This table carries a tool unit on a covered linear axis, 60 a year, through a 17 mm slot that a 25 mm foil seals; the foil crosses the table on three rollers with 3 mm pins. From the table's middle, lengths along the travel and heights from the covers' top: the slider below has a 15.8 mm groove with a datum wall 7.75 mm off centre, its floor at -8.5, and M4 threads at ±24 on the centre line; the pins lie at 0, height 5.25, and at ±45.5, height 3.85, and the foil peaks at 8.5. The tool unit's plate seats at height 14 with M4 screws at ±12 and dowels at 5, all 17 mm to either side; a dust cover seats at 11 with M3 screws at ±38, also 17 mm out. A snagged tool pulls 200 N along the travel at height 51, 118 mm to one side.

The foil runs through the middle of the table, so the load has to go round it. Two cheeks stand 26 mm apart beside the foil, and a bridge under its hump joins them to a neck 15.5 mm wide, which leaves 0.75 mm to each side of the slot.

The bridge is the weak section: 34 mm long, 3.9 mm thick and parted by the middle roller's 9 mm bay into two strips of 12.5 mm. The snag gives 200 x 0.0485 = 9.7 N m, about 226 N on each strip at each cheek. At the neck's edge that is 226 x 9.25 / (12.5 x 3.9² / 6) = 66 MPa. The twist, 200 x 0.118 = 23.6 N m, adds less than 20 MPa; 6061-T6 bears both.

I mill it from a block, neck first, and then hold it by the neck. Each pin is pressed into one cheek only. The pads stand 3 mm above the ears, so the dust cover fits round them and the tool unit seats on metal.

CAD program (FreeCAD, mm):

```python
"""Y table. x = 0 is its middle; z = 0 lies 62 mm below the covers' top."""

import math
import FreeCAD as App
import Part
from FreeCAD import Vector

EDGE, LEAD_IN = 0.5, 0.3
DOWEL_TIGHT = 3.99
DOWEL_IN = 5
TABLE_L = 99
TABLE_H = 14
TABLE_EAR = 11
TABLE_GAP = 0.6
TABLE_COVER_SCREW = 38
NECK_L, NECK_SCREW, NECK_GRIP, BAY_R, TABLE_DOWEL = 60, 24, 3.5, 3.25, 5
STRIP_T, STRIP_LIFT, STRIP_PLAY = 0.1, 8.5, 0.5  # hard-rolled foil, its rise over the lifting roller, room under the others
ROLLER_D = 6.5
ROLLER_BORE = 3.1
PIN_TIGHT = 2.99
ROLLER_AT = 45.5


class Y:
    height = 62
    strip = 25
    table = 42
    pad = 36
    pad_screw = 4
    pad_pitch = 24
    neck = 15.5
    neck_foot = 53.5
    channel = strip + 1
    pad_y, top = (table + channel) / 4, height + TABLE_H
    bridge, roller_gap = (34, 4.5), 9
    neck_top = height - EDGE  # where the counterbores of the table's screws begin


DOWN = Vector(0, 0, -1)
BACK = Vector(0, 1, 0)
FRONT = Vector(0, -1, 0)
CLEARANCE = {4: 4.5}
COUNTERBORE = {4: 8}
POINT = math.tan(math.radians(20))  # of a 140 degree drill


def hole(at, way, profile):
    """Solids along way through the profile's corners (diameter, depth), for each point."""
    solids = []
    for p in at:
        for (d0, z0), (d1, z1) in zip(profile, profile[1:]):
            if z1 == z0:
                continue
            start = Vector(*p) + way * z0
            if d0 == d1:
                solids.append(Part.makeCylinder(d0 / 2, z1 - z0, start, way))
            else:
                solids.append(Part.makeCone(d0 / 2, d1 / 2, z1 - z0, start, way))
    return solids


def drilled(d, at, way, depth):
    return hole(at, way, [(d, 0), (d, depth)])


def counterbored(m, at, way, depth, sunk):
    head, d = COUNTERBORE[m], CLEARANCE[m]
    return hole(at, way, [(head, 0), (head, sunk), (d, sunk), (d, depth)])


def reamed(d, at, way, depth, through=False):
    profile = [(d + 2 * LEAD_IN, 0), (d, LEAD_IN), (d, depth)]
    if not through:
        pilot = round(d, 1) - 0.25
        profile += [(pilot, depth), (pilot, depth + 1), (0, depth + 1 + POINT * pilot / 2)]
    return hole(at, way, profile)


def four(p, q):
    return [(i * p, j * q) for i in (-1, 1) for j in (-1, 1)]


def block(x0, x1, y0, y1, z0, z1, r=0):
    box = Part.makeBox(x1 - x0, y1 - y0, z1 - z0, Vector(x0, y0, z0))
    if r:
        upright = [e for e in box.Edges if e.BoundBox.XLength < 0.001 and e.BoundBox.YLength < 0.001]
        box = box.makeFillet(r, upright)
    return box


def rollers():
    """The middle one lifts the strip over the table's bridge, the outer two lay it down."""
    low = Y.height + STRIP_T + STRIP_PLAY + ROLLER_D / 2
    return [(0, Y.height + STRIP_LIFT - ROLLER_D / 2), (-ROLLER_AT, low), (ROLLER_AT, low)]


def table_holes():
    neck_h = Y.neck_top - Y.neck_foot
    wall = (Y.table - Y.channel) / 2
    neck = counterbored(4, [(x, 0, Y.neck_top) for x in (-NECK_SCREW, NECK_SCREW)], DOWN, neck_h, neck_h - NECK_GRIP)
    pad = drilled(Y.pad_screw, [(x, y, Y.top) for x, y in four(Y.pad_pitch / 2, Y.pad_y)], DOWN, TABLE_H - TABLE_GAP)
    dowel = reamed(DOWEL_TIGHT, [(TABLE_DOWEL, side * Y.pad_y, Y.top) for side in (-1, 1)], DOWN, DOWEL_IN)
    cover = drilled(3, [(x, y, Y.height + TABLE_EAR) for x, y in four(TABLE_COVER_SCREW, Y.pad_y)], DOWN, TABLE_EAR - TABLE_GAP)
    near = reamed(PIN_TIGHT, [(x, -Y.table / 2, z) for x, z in rollers()], BACK, wall, True)
    far = drilled(ROLLER_BORE, [(x, Y.table / 2, z) for x, z in rollers()], FRONT, wall)
    return neck + pad + dowel + cover + near + far


def roller_bays():
    """Spans (x0, x1): the middle roller's bay parts the bridge, whose ends step down to the bays of the outer two."""
    start, end = Y.bridge[0] / 2, TABLE_L / 2 + Y.roller_gap
    return [(-end, -start), (-Y.roller_gap / 2, Y.roller_gap / 2), (start, end)]


neck = block(-NECK_L / 2, NECK_L / 2, -Y.neck / 2, Y.neck / 2, Y.neck_foot, Y.height + TABLE_GAP, 1)
table = block(-TABLE_L / 2, TABLE_L / 2, -Y.table / 2, Y.table / 2, Y.height + TABLE_GAP, Y.height + TABLE_EAR, 1)
pad = block(-Y.pad / 2, Y.pad / 2, -Y.table / 2, Y.table / 2, Y.height + TABLE_EAR, Y.top)
body = neck.fuse(table).fuse(pad).removeSplitter()

body = body.cut(block(-TABLE_L / 2, TABLE_L / 2, -Y.channel / 2, Y.channel / 2, Y.height + Y.bridge[1], Y.top))
for x0, x1 in roller_bays():
    body = body.cut(block(x0, x1, -Y.channel / 2, Y.channel / 2, Y.height - EDGE, Y.top, BAY_R))
body = body.removeSplitter()

for tool in table_holes():
    body = body.cut(tool)

result = body.removeSplitter()
Part.show(result)
```
